- Carries the idler of a 15 mm toothed belt and lets a fitter set the belt's tension, then lock it.
- Datum: the bed's floor, and the idler's axis, upright, in its middle position.
- Idler: 22 mm over its flanges, hub 8 mm across and 20 mm long with a 5 mm bore. The belt's middle runs 6.5 mm above the floor; the idler's lower end dips into a trough 24 mm wide.
- Bed: two M4 threads, 4 mm behind the axis and 16.5 mm to each side.
- An M4 draw screw comes from behind, in line with the belt's middle.
- Adjustment: at least 3 mm each way.
- Load: up to 95 N in each belt run at work; 200 N in each, so 400 N on the idler, if the motor drives a slide against its stop.
- Room: 44 mm between the rail seats; a saddle passes 34 mm above the floor.
- 900 a year.

The idler sits low in a trough, so its axle must be held from above. The block is a hood milled from aluminium 6061 bar: 29 mm long, 42 wide and 24 high, with a 24 mm round-ended pocket that clears the 22 mm flanges by 1 mm.

The roof is 7.5 mm thick and tapped M5 for the axle screw. The belt pulls 10 mm below it, which makes 400 x 10 = 4 N m at worst. The screw clamps the 8 mm hub hard against the roof, so the hub takes this bending and not the thread alone.

Two slots, 11 x 4.5 mm, let the block slide 3.5 mm each way on M4 screws. They are 24 mm deep, so they are cut half from each side. The draw screw's M4 thread lies at the belt's own height, so pulling doesn't tip the block. Once the tension is right, the two upright screws lock it.

The part in build123d (millimetres):

```python
"""Tension block. A hood that carries the idler. A screw in line with the belt draws it back along its slots before it is clamped.
The origin lies on the idler's axis, level with the rail seats, 18 mm above the bed's floor; x points to the back."""

import math
from build123d import *

WELL = -18
TROUGH_W = 24
BELT_W = 15
BELT_LOW = -19
BELT_MID = BELT_LOW + BELT_W / 2
PULLEY_LOW = BELT_LOW - 2
PULLEY_H = BELT_W + 4
TENSION_FRONT, TENSION_BACK, TENSION_W, TENSION_TOP = -9, 20, 42, 6  # front and back from the idler's axis, top from the rail seats
TENSION_SCREWS = [(4, -16.5), (4, 16.5)]
TENSION_SLOT = (11, 4.5, 2.25)
HUB_PROUD = 0.5
PITCH = {3: 0.5, 4: 0.7, 5: 0.8, 6: 1, 8: 1.25}
CORE = {3: 2.5, 4: 3.3, 5: 4.2, 6: 5, 8: 6.8}
DOWN = (0, 0, -1)
RIGHT = (1, 0, 0)
CUT = Mode.SUBTRACT
HANGING = (Align.CENTER, Align.CENTER, Align.MAX)


def rounded(corners, closed=True):
    """Start, middle and end of the arc at each corner (point, radius); a sharp corner gives its point three times."""
    arcs = []
    for k, (p, r) in enumerate(corners):
        if not r or not closed and k in (0, len(corners) - 1):
            arcs.append((p, p, p))
            continue
        a, b = (corners[k - 1][0] - p).normalized(), (corners[(k + 1) % len(corners)][0] - p).normalized()
        half = math.radians(a.get_angle(b)) / 2
        arcs.append((p + a * (r / math.tan(half)), p + (a + b).normalized() * (r / math.sin(half) - r), p + b * (r / math.tan(half))))
    return arcs


def outline(points):
    """The face inside corners (x, y) or (x, y, radius)."""
    if sum(a[0] * b[1] - b[0] * a[1] for a, b in zip(points, points[1:] + points[:1])) < 0:
        points = points[::-1]
    arcs, edges = rounded([(Vector(p[:2]), p[2] if len(p) > 2 else 0) for p in points]), []
    for (start, middle, end), following in zip(arcs, arcs[1:] + arcs[:1]):
        if (end - start).length > 1e-6:
            edges.append(Edge.make_three_point_arc(start, middle, end))
        if (following[0] - end).length > 1e-6:
            edges.append(Edge.make_line(end, following[0]))
    return Face(Wire(edges))


def facing(point, way):
    return Location(Plane(origin=point, z_dir=way))


def prism(plane, points, depth, mode=Mode.ADD):
    with BuildSketch(plane) as section:
        add(outline(points))
    extrude(section.sketch, amount=depth, dir=plane.z_dir, mode=mode)


def block(x0, x1, y0, y1, z0, z1, mode=Mode.ADD):
    with Locations(((x0 + x1) / 2, (y0 + y1) / 2, (z0 + z1) / 2)):
        Box(abs(x1 - x0), abs(y1 - y0), abs(z1 - z0), mode=mode)


def window(plane, centres, w, h, r, depth):
    """Rounded openings, cut from the plane inward."""
    with BuildSketch(plane) as section:
        with Locations(*centres):
            if 2 * r < min(w, h):
                RectangleRounded(w, h, r)
            else:
                SlotOverall(max(w, h), min(w, h), rotation=90 * (h > w))
    extrude(section.sketch, amount=depth, dir=-plane.z_dir, mode=CUT)


def drill(points, way, d, depth):
    """Holes from points on a face that looks that way."""
    with Locations(*[facing(p, way) for p in points]):
        Cylinder(d / 2, depth, align=HANGING, mode=CUT)


def tap(points, way, m, depth, through=False):
    drill(points, way, m, depth)
    if not through:
        drill(points, way, CORE[m], depth + 3 * PITCH[m])


r, roof = TROUGH_W / 2, PULLEY_LOW + PULLEY_H + HUB_PROUD
with BuildPart() as part:
    block(TENSION_FRONT, TENSION_BACK, -TENSION_W / 2, TENSION_W / 2, WELL, TENSION_TOP)
    prism(Plane.XY.offset(WELL), [(TENSION_FRONT, -r), (r, -r, r), (r, r, r), (TENSION_FRONT, r)], roof - WELL, CUT)
    window(Plane.XY.offset(TENSION_TOP), TENSION_SCREWS, *TENSION_SLOT, TENSION_TOP - WELL)
    tap([(0, 0, roof)], DOWN, 5, TENSION_TOP - roof, through=True)
    tap([(TENSION_BACK, 0, BELT_MID)], RIGHT, 4, TENSION_BACK - r + 1, through=True)

result = part.part
```
